Wanted: the flexible link between the foot and the shin of a child's prosthetic leg. It replaces a hinge and must bend 5.3 degrees forward and back, and 8 under a full step.

Heights are from the floor; x points to the toe, and the leg's axis is x = y = 0.

- Foot side: two upright plates with inner faces at x ±15, 41.5 mm wide, tops at z 69.6. The foot's top is at z 40.5. M5 screws run along x at (y, z) = (0, 62.5), (0, 51.9), (±8.7, 57.2).
- Shin side: a pocket 30.1 mm along x and 27.2 across, from z 71 up to 102.1; its lowest 4.5 mm is 33.2 wide. An upright 26 mm bore, with its axis at x 1.8, opens the pocket's roof. M5 screws along x at y 0, z 78.4 and 90.7.
- Every screw runs in an aluminium sleeve, 8 mm outside and 30 long, which must stay in place in the link.
- Pull at toe-off 2.2 kN; weight 720 N downward.
- Sweat, rain and sand; 50 a year.

Bending without a pin calls for an elastic material, and a 2.2 kN pull calls for a tough one: polyurethane. All features lie in one outline with holes through it, but for a 1.5 mm rounding along the edges of both faces, so I mill it from 40 mm sheet. The thickness of bought sheet varies by more than the 0.1 mm of play here, so both faces are milled too, down to 29.9 mm, and the block slips between the plates.

The lower body is 40 mm wide and 24.7 high, which leaves over 7 mm beside the outer holes. A 27 mm tongue rises from it to a total height of 56.1 mm and fills the shin's pocket up to its roof. The bore leaves only about 110 mm² of roof against the tongue's flat end, so most of the weight goes through the two shin screws' sleeves. Even all of it presses there with only 720 / (2 × 8 × 29.9) = 1.5 MPa.

The neck between the two screw groups does the bending. The pull at toe-off puts 2,200 / (27 × 29.9) = 2.7 MPa on it, and 2,200 / (19.1 × 29.9) = 3.9 MPa on the tongue beside the lower shin screw's hole. The bend of 8 degrees (0.14 rad) comes on top: over the 15.9 mm between the nearest screws it stretches the rear face by about 0.14 × 15 / 15.9 = 13%. A 3.5 mm radius at the tongue's root keeps a tear from starting there, and fits the wider mouth of the pocket. The six holes are 7.9 mm, so the 8 mm sleeves press in and stay.

The model, in CadQuery:

```python
"""Ankle block. The model's z = 0 is the block's underside, 46 mm above the floor; the screws' heights below are from the floor."""

import cadquery as cq

BLOCK_Z, BLOCK_T, BLOCK_W, BLOCK_H, BLOCK_BODY_H, BLOCK_R, BLOCK_EDGE = 46, 29.9, 40, 56.1, 24.7, 2.5, 1.5
TONGUE_W = 27
TONGUE_ROOT_R = 3.5
DIAMOND_Z, DIAMOND_Y, DIAMOND_RISE = 57.2, 8.7, 5.3
ANKLE_HOLES = [(0, DIAMOND_Z + DIAMOND_RISE), (0, DIAMOND_Z - DIAMOND_RISE), (-DIAMOND_Y, DIAMOND_Z), (DIAMOND_Y, DIAMOND_Z)]
COLLAR_HOLES = [(0, 78.4), (0, 90.7)]
BLOCK_HOLE = 7.9

BLOCK_HOLES = [(y, z - BLOCK_Z) for y, z in ANKLE_HOLES + COLLAR_HOLES]

outline = [
    (-BLOCK_W / 2, 0),
    (BLOCK_W / 2, 0),
    (BLOCK_W / 2, BLOCK_BODY_H),
    (TONGUE_W / 2, BLOCK_BODY_H),
    (TONGUE_W / 2, BLOCK_H),
    (-TONGUE_W / 2, BLOCK_H),
    (-TONGUE_W / 2, BLOCK_BODY_H),
    (-BLOCK_W / 2, BLOCK_BODY_H),
]
roots = cq.selectors.BoxSelector(
    (-1, -TONGUE_W / 2 - 1, BLOCK_BODY_H - 1),
    (1, TONGUE_W / 2 + 1, BLOCK_BODY_H + 1),
)

block = (
    cq.Workplane("YZ")
    .polyline(outline)
    .close()
    .extrude(BLOCK_T / 2, both=True)
    .edges("|X and (<Z or >Z or <Y or >Y)")
    .fillet(BLOCK_R)
    .edges("|X")
    .edges(roots)
    .fillet(TONGUE_ROOT_R)
    .faces("<X or >X")
    .edges()
    .fillet(BLOCK_EDGE)
)
holes = cq.Workplane("YZ").pushPoints(BLOCK_HOLES).circle(BLOCK_HOLE / 2).extrude(BLOCK_T, both=True)

result = block.cut(holes)
```
